- Half of a toy robot's shin armour, on the side toward the robot's right. Both legs use it, so 200,000 a year.
- Datum: the ankle axis and the leg's middle plane, where the left half meets it.
- A lever runs up the middle, 13 mm deep; its web is 1.6 mm thick. The left half's bosses, 4.6 mm across, pass through it 23.5 and 47.5 mm up and end 1.8 mm past the middle plane. A third, 15 mm ahead and 35.5 mm up, ends 3 mm short of it. Screws: 2.3 × 8 mm.
- The thigh enters from above, down to 71.5 mm. At 89.5 mm it reaches 18 mm ahead, 27 mm behind and up to 13.6 mm out.
- The foot's neck rises to the ankle: 28.6 mm ahead, 23.4 mm behind, 17.2 mm out. It tilts 5.7° each way. Its two 3 mm pins, one on the ankle axis and one 16 mm behind it, reach 15 mm out and must be shut in. The ears that hold them rise 4.5 mm above the axis.
- A levelling link, 6 mm deep and 2.8 mm thick, runs up from the rear pin, behind the lever. It slides 1.6 mm each way as the foot tilts.
- The other leg's middle plane is 67 mm away.
- Dropped from 850 mm.

One right half for both legs means the armour must look right on the inside of one leg and the outside of the other. So the full relief is here: a notched knee disc, an ankle stud, calf and guard plates. The stud, the widest point, stands 24.2 mm out, well short of the other leg.

Moulded ABS, mostly 1.5 mm thick, takes the drops. Disc and stud are hollowed from behind, so they don't sink.

Two screw tubes end on the lever's web, 0.8 mm from the middle plane, and with the left half's gussets clamp it. The third crosses the plane by 4 mm to reach its boss and closes the front of the seam.

The knee socket is 13.9 mm deep, with edges that lean 3.5° so that the mould can shut there. Below, a cuff surrounds the foot's neck with 0.6 mm of room. It sits level with the ankle axis, where tilting hardly shifts the neck sideways, and its wall covers the pins' ends. At full tilt the rear pin dips 1.6 mm, and the wall then bars only the top 1 mm of its 3 mm end: enough to keep it in, though the rest shows.

CAD program (CadQuery, mm):

```python
"""Shin right half. x runs to the robot's left from the leg's middle plane, the face is toward -y, and z is up from the floor:
the ankle axis lies at y = -7, z = 36.5."""

import cadquery as cq
from math import atan2, cos, hypot, radians, sin, tan

LIMB_WALL = 1.5  # helmet, arms, legs and feet
DRAFT = 1.5
RIB_DRAFT = 0.55
CORNER = 0.8
WINDOW_LEAN = 3.5  # degrees, at the edges of a window along which cavity shuts on core
LINE_W, LINE_DEPTH = 0.8, 0.5  # panel lines
FAR = 52  # beyond every skin
CLEAR_D, WELL_D = 2.6, 4.8
BOSS_D, TUBE_D, SPIGOT, WELL_FLOOR = 4.6, 7, 1, 1.6
PIN_L = 30
HIP_Y = -7
SHIN = [(36.5, -27, 20, 15, 3, 3, 4), (56, -29, 22.5, 15.5, 4, 4, 4), (75, -35.5, 26, 18, 5, 5, 4), (94, -40, 26, 17.8, 6, 5, 4),
    (113, -34, 23, 16.5, 4, 3, 4)]
SHIN_STRIP, SHIN_STRIP_HALF = 0.8, 7  # the raised strip down its front
SHIN_TOP = 112
KNEE_SOCKET, KNEE_SOCKET_W = [(-22, 104), (17, 104), (19.7, 126), (20.9, 140), (-25.9, 140), (-24.8, 126)], 13.9
GUARD_BACK = [(-25.8, 116), (-28, 133), (-24, 133), (-22, 116)]  # the wall behind the knee guard
KNEE_GUARD = [(-28, 133, 0), (-38, 131.5, 0), (-44.5, 99, 0), (-26, 96, 0), (-17, 116, 0), (-28.5, 132.3, 11), (-37.5, 131, 11.3), (-43.5, 100, 9.5),
    (-27, 99, 17), (-20, 116, 17.3), (-38, 116, 13)]
KNEE_CAP = [(-34, 125.5, 0), (-42, 125, 0), (-47.5, 120.5, 0), (-47.5, 110, 0), (-46, 99.5, 0), (-34, 97, 0), (-35, 125, 7), (-42, 124.6, 6.8),
    (-47, 120.3, 7.5), (-47, 110, 8.7), (-45.6, 100, 8.7), (-35, 98, 9.5)]
KNEE, KNEE_DISC = (-7, 112), [(5, 13.6), (18.5, 12.8), (21, 11), (21.3, 6.5), (23.3, 5.5)]  # (half width, radius)
KNEE_NOTCH, KNEE_NOTCHES, KNEE_NOTCH_W = (8.5, 12.5), 6, 2
KNEE_ROOM = [(4, 11.6), (17.6, 11), (19.3, 9.8), (19.5, 5), (21.3, 4)]
CALF = [(-22, 53, 0), (-24, 84, 0), (12, 90, 0), (28.5, 88, 0), (26, 47, 0), (-20, 55, 18), (-22, 82, 20), (0, 82, 21), (24, 86, 18), (22.5, 49, 17),
    (0, 51, 19.5)]
SHIN_RIB = [(-26.5, 53, 0), (-34.5, 80, 0), (-34, 97, 0), (-26, 97, 0), (-20, 52, 0), (-25, 54, 16.7), (-31.5, 80, 19.3), (-31, 95, 19),
    (-28, 95, 19.2), (-22.5, 54, 17)]
ANKLE_GUARD = [(-20, 63, 0), (-30, 62, 0), (-36, 55, 0), (-37, 49, 0), (-35.5, 39, 0), (-20, 38.5, 0), (-21, 62, 10.5), (-29.5, 61.3, 10),
    (-35.5, 54.7, 10.3), (-36.5, 49, 10.5), (-35, 39.5, 10.5), (-21, 39.5, 11)]
ANKLE_BAR = [(-30, 52, 0), (-33, 48, 0), (-33.5, 36, 0), (21.5, 36, 0), (21.5, 51, 0), (-29.5, 51, 18), (-32.5, 47.5, 19), (-33, 36.8, 19.5),
    (18.5, 36.8, 17.5), (18.5, 46, 16.8), (-18, 51, 18)]
ANKLE_CUFF = [(-37.7, 41, 0), (-38, 35.8, 0), (-37.2, 35, 0), (23, 35, 0), (22, 41, 0), (-36.7, 40.4, 20.4), (-37, 36.4, 21.5), (-36.2, 35.6, 21.5),
    (19.5, 35.6, 18), (19, 40.4, 17.5)]
ANKLE_STUD, ANKLE_STUD_SHAPE = (-26, 45), [(12, 5.3), (23, 5), (24.2, 4)]
STUD_FLUTES, STUD_FLUTE_D, STUD_FLUTE_START = 8, 1.5, 21
CUFF_PLATE = [(-36, 36.8, 0), (-38.6, 37, 0), (-38.4, 39.8, 0), (-36, 40, 0), (-36, 37, 7.5), (-38.2, 37.2, 7.2), (-38, 39.6, 7.2), (-36, 39.8, 7.5)]
HEEL_PEG, HEEL_PEG_D, HEEL_PEG_END = (15, 43.5), 2.4, 20
ANKLE_STUD_ROOM = [(10, 3.4), (22.3, 3)]
ANKLE_PLAY, ANKLE_SOCKET_TOP = 0.6, 37.4  # round the foot's neck
SHIN_LINES = [[(-16, 79), (-4, 75), (10, 77), (20, 82)], [(8, 54), (9, 73)], [(-22, 97), (-14, 89), (8, 92), (16, 99)], [(-39.5, 104), (-29, 117)]]
SHIN_DIMPLES = [(2, 81, 1.4), (-29.3, 82, 1)]
LEVER_WEB = 0.8  # half of it
SHIN_SCREWS = [(HIP_Y, 60, -LEVER_WEB), (HIP_Y, 84, -LEVER_WEB), (-22, 72, 4)]
FOOT_NECK = [(0, -35.6), (17.2, -34.7), (17.2, -20), (PIN_L / 2, -14), (PIN_L / 2, 14), (12.8, 16), (0, 16.4)]


def place(u, v, w=0.0):
    """u and v lie in the parting plane, w is the height along the mould's pull, toward -x."""
    return cq.Vector(-w, u, v)


def group(*shapes):
    return cq.Workplane().newObject(shapes)


def whole(points):
    """A symmetric outline from its half."""
    return [*points, *[(-u, v) for u, v in points if u][::-1]]


def box(u0, u1, v0, v1):
    return [(u0, v0), (u1, v0), (u1, v1), (u0, v1)]


def ring_of(u, v, radius, count, start=0):
    return [(u + radius * cos(a), v + radius * sin(a)) for a in (radians(start + 360 * k / count) for k in range(count))]


def grown(outline, by):
    """The outline with every side moved outward."""
    points = [cq.Vector(*p) for p in outline]
    turn = 1 if sum(a.cross(b).z for a, b in zip(points, points[1:] + points[:1])) > 0 else -1
    normals = [(b - a).normalized().cross(cq.Vector(0, 0, turn)) for a, b in zip(points, points[1:] + points[:1])]
    moved = [p + (m + n) * (by / (1 + m.dot(n))) for p, m, n in zip(points, normals[-1:] + normals, normals)]
    return [(p.x, p.y) for p in moved]


def stroke(line, width=LINE_W):
    """The outline of a line drawn with a flat pen."""
    points = [cq.Vector(*p) for p in line]
    normals = [(b - a).normalized().cross(cq.Vector(0, 0, 1)) for a, b in zip(points, points[1:])]
    across = [(m + n) * (width / 2 / (1 + m.dot(n))) for m, n in zip(normals[:1] + normals, normals + normals[-1:])]
    rim = [p + a for p, a in zip(points, across)] + [p - a for p, a in zip(points, across)][::-1]
    return [(p.x, p.y) for p in rim]


def polygon(loop):
    return cq.Face.makeFromWires(cq.Wire.makePolygon(loop, close=True))


def polyhedron(faces):
    return cq.Solid.makeSolid(cq.Shell.makeShell(faces))


def prism(outline, w0, w1, draft=RIB_DRAFT):
    """An outline at w0 drawn out to w1, growing by the draft on its way."""
    near = [place(*p, w0) for p in outline]
    far = [place(*p, w1) for p in grown(outline, abs(w1 - w0) * tan(radians(draft)))]
    walls = [[near[k - 1], near[k], far[k], far[k - 1]] for k in range(len(near))]
    return polyhedron([polygon(loop) for loop in (near, far, *walls)])


def post(at, d, w0, w1, draft=RIB_DRAFT):
    """A round of diameter d at w0 drawn out to w1, growing by the draft on its way."""
    length = abs(w1 - w0)
    return cq.Solid.makeCone(d / 2, d / 2 + length * tan(radians(draft)), length, place(*at, w0), cq.Vector(w0 - w1, 0, 0))


def disc(at, profile):
    """A round boss or hole along the pull, from a profile of (height, radius)."""
    rim = [(profile[0][0], 0), *profile, (profile[-1][0], 0)]
    return (
        cq.Workplane("XY", origin=(0, *at))
        .polyline([(-w, r) for w, r in rim])
        .close()
        .revolve(360, (0, 0, 0), (1, 0, 0))
        .val()
    )


def triples(items):
    return [(a, b, c) for i, a in enumerate(items) for j, b in enumerate(items[:i]) for c in items[:j]]


def ring_face(points, normal):
    """The flat face over the corners of a convex polygon, given in any order."""
    flat = cq.Plane(sum(points, cq.Vector(0, 0, 0)) * (1 / len(points)), normal=normal)

    def angle(p):
        local = flat.toLocalCoords(p)
        return atan2(local.y, local.x)

    return polygon(sorted(points, key=angle))


def hull(points):
    """The faces of the convex hull as (normal, corners), the largest first."""
    faces = {}
    for a, b, c in triples(points):
        across = (b - a).cross(c - a).normalized()
        for normal in (across, across * -1):
            heights = [normal.dot(p - a) for p in points]
            if max(heights) < 1e-7:
                on = tuple(k for k, height in enumerate(heights) if height > -1e-7)
                faces[on] = (normal, [points[k] for k in on])
    return sorted(faces.values(), key=lambda f: -ring_face(f[1], f[0]).Area())


def block(corners, edge=0.0, inset=0.0):
    """A faceted armour block over corners (u, v, w), its edges rounded; with inset, the room inside it.
    It runs on past the parting plane, where the finished half is cut off."""
    facets = []
    for normal, ends in hull([place(*c) for c in corners]):
        on_rim = sum(p.x > -0.01 for p in ends) > 1
        if normal.x < 0.999 and all(normal.getAngle(n) > radians(0.1 if on_rim else 5) for n, _ in facets):
            facets.append((normal, normal.dot(ends[0]) - max(edge, inset)))
    facets.append((cq.Vector(1, 0, 0), 0.5 + inset))
    points = []
    for (a, p), (b, q), (c, r) in triples(facets):
        volume = a.dot(b.cross(c))
        if abs(volume) > 1e-9:
            point = (b.cross(c) * p + c.cross(a) * q + a.cross(b) * r) * (1 / volume)
            if all(n.dot(point) < reach + 1e-7 for n, reach in facets) and all((point - old).Length > 1e-5 for old in points):
                points.append(point)
    faces = []
    for normal, reach in facets:
        loop = [p for p in points if abs(normal.dot(p) - reach) < 1e-6]
        if len(loop) > 2:
            faces.append(ring_face(loop, normal))
    core = polyhedron(faces)
    if edge <= inset:
        return core
    # the outer skin of the thickened core, filled
    return cq.Solid.makeSolid(max(core.shell([], edge - inset).Shells(), key=lambda s: s.Area()))


def armour(corners, edge, inset=0.0):
    """A block with rounded edges; with inset, the room inside it, whose corners are rounded too."""
    return block(corners, max(edge, inset + CORNER) if inset else edge, inset)


def lofted(rows, inset=0.0):
    """A smooth half limb through rows (v, u front, u back, w, front sweep, back sweep, corner radius)."""
    sections = []
    for v, u0, u1, w, sweep0, sweep1, radius in rows:
        lean0, lean1, top = sweep0 / w, sweep1 / w, w - inset
        u0, u1 = u0 + inset * hypot(1, lean0), u1 - inset * hypot(1, lean1)
        low = -1 - inset
        corners = [(u0 + lean0 * low, low), (u0 + lean0 * top, top), (u1 - lean1 * top, top), (u1 - lean1 * low, low)]
        a, b, c, d = (cq.Vector(-height, u) for u, height in corners)
        section = cq.Workplane("XY", origin=(0, 0, v)).moveTo(a.x, a.y)
        for before, corner, after in ((a, b, c), (b, c, d)):
            into, out = (corner - before).normalized(), (after - corner).normalized()
            cut = (radius - inset) * tan(into.getAngle(out) / 2)
            start, end = corner - into * cut, corner + out * cut
            section = section.lineTo(start.x, start.y).tangentArcPoint((end.x, end.y), relative=False)
        sections.append(section.lineTo(d.x, d.y).close().val())
    return cq.Solid.makeLoft(sections)


def scribed(skin, outlines, depth=LINE_DEPTH, above=3):
    """What panel lines and shallow panels take out of a skin: they follow its surface at an even depth."""
    pens = [prism(outline, above, FAR, 0) for outline in outlines]
    return group(*pens).combine().cut(skin.translate((depth, 0, 0)))


def shell(skin, rooms, inside):
    """A half shell: the skin cut off at the parting and hollowed by the rooms, with tubes and ribs left standing in them."""
    beyond = cq.Workplane().box(29.8, 800, 800, centered=(False, True, True)).translate((0.2, 0, 0))
    parting = cq.Workplane().box(31, 820, 820, centered=(False, True, True))
    hollow = group(parting.val(), *rooms).combine().cut(group(*inside))
    return skin.union(beyond).cut(hollow)


def tube(u, v, meet):
    return post((u, v), TUBE_D, -meet, FAR)


def well(u, v, meet):
    """The bore of a tube: a socket for the boss, the clearance hole and the well for the screw's head."""
    socket, floor, seat = BOSS_D / 2 + 0.12, SPIGOT - meet, SPIGOT + WELL_FLOOR - meet
    mouth = WELL_D / 2 + (FAR - seat) * tan(radians(RIB_DRAFT))
    return disc((u, v), [(-meet - 0.3, socket + 0.4), (0.3 - meet, socket), (floor, socket), (floor, CLEAR_D / 2), (seat, CLEAR_D / 2),
        (seat, WELL_D / 2), (FAR, mouth)])


def shin_blocks(inset=0.0):
    ends = prism(box(-60, 60, SHIN[0][0] + 0.5 + inset, SHIN_TOP - inset), -5, 25, -DRAFT)
    rounded = [armour(corners, 1, inset) for corners in (KNEE_GUARD, KNEE_CAP, CALF, ANKLE_GUARD)]
    return [lofted(SHIN, inset).intersect(ends), *rounded, *(armour(corners, 0, inset) for corners in (ANKLE_BAR, ANKLE_CUFF))]


strip = [(z, front - SHIN_STRIP, 0, SHIN_STRIP_HALF, sweep * SHIN_STRIP_HALF / w, 1, 0.6) for z, front, _, w, sweep, *_ in SHIN]
skin = group(*shin_blocks(), block(SHIN_RIB), disc(KNEE, KNEE_DISC), disc(ANKLE_STUD, ANKLE_STUD_SHAPE)).combine()
skin = skin.union(group(lofted(strip).intersect(prism(box(-60, 60, 55, 104), -3, 20, 0))))
notches = [stroke(ends, KNEE_NOTCH_W) for ends in zip(*(ring_of(*KNEE, radius, KNEE_NOTCHES, 30) for radius in KNEE_NOTCH))]
skin = skin.cut(scribed(skin, [*map(stroke, SHIN_LINES), *notches, *(ring_of(*dimple, 8) for dimple in SHIN_DIMPLES)]))
flutes = ring_of(*ANKLE_STUD, ANKLE_STUD_SHAPE[0][1], STUD_FLUTES, 180 / STUD_FLUTES)
skin = skin.cut(group(*(post(at, STUD_FLUTE_D, STUD_FLUTE_START, 30, 2) for at in flutes)))
skin = skin.union(group(block(CUFF_PLATE), post(HEEL_PEG, HEEL_PEG_D, HEEL_PEG_END, 15, 4)))

knee_socket = prism(KNEE_SOCKET, KNEE_SOCKET_W, -3, WINDOW_LEAN)
ankle_socket = (
    cq.Workplane("XY", origin=(0, 0, 30))
    .polyline(grown(whole(FOOT_NECK), ANKLE_PLAY))
    .close()
    .extrude(ANKLE_SOCKET_TOP - 30)
    .val()
)
guard_back = prism(GUARD_BACK, 0, FAR).cut(knee_socket)
rooms = [*shin_blocks(LIMB_WALL), disc(KNEE, KNEE_ROOM), disc(ANKLE_STUD, ANKLE_STUD_ROOM), knee_socket, ankle_socket]
shin = shell(skin, rooms, [*(tube(*screw) for screw in SHIN_SCREWS), guard_back])
shin = shin.cut(group(*(well(*screw) for screw in SHIN_SCREWS)))

result = shin
```
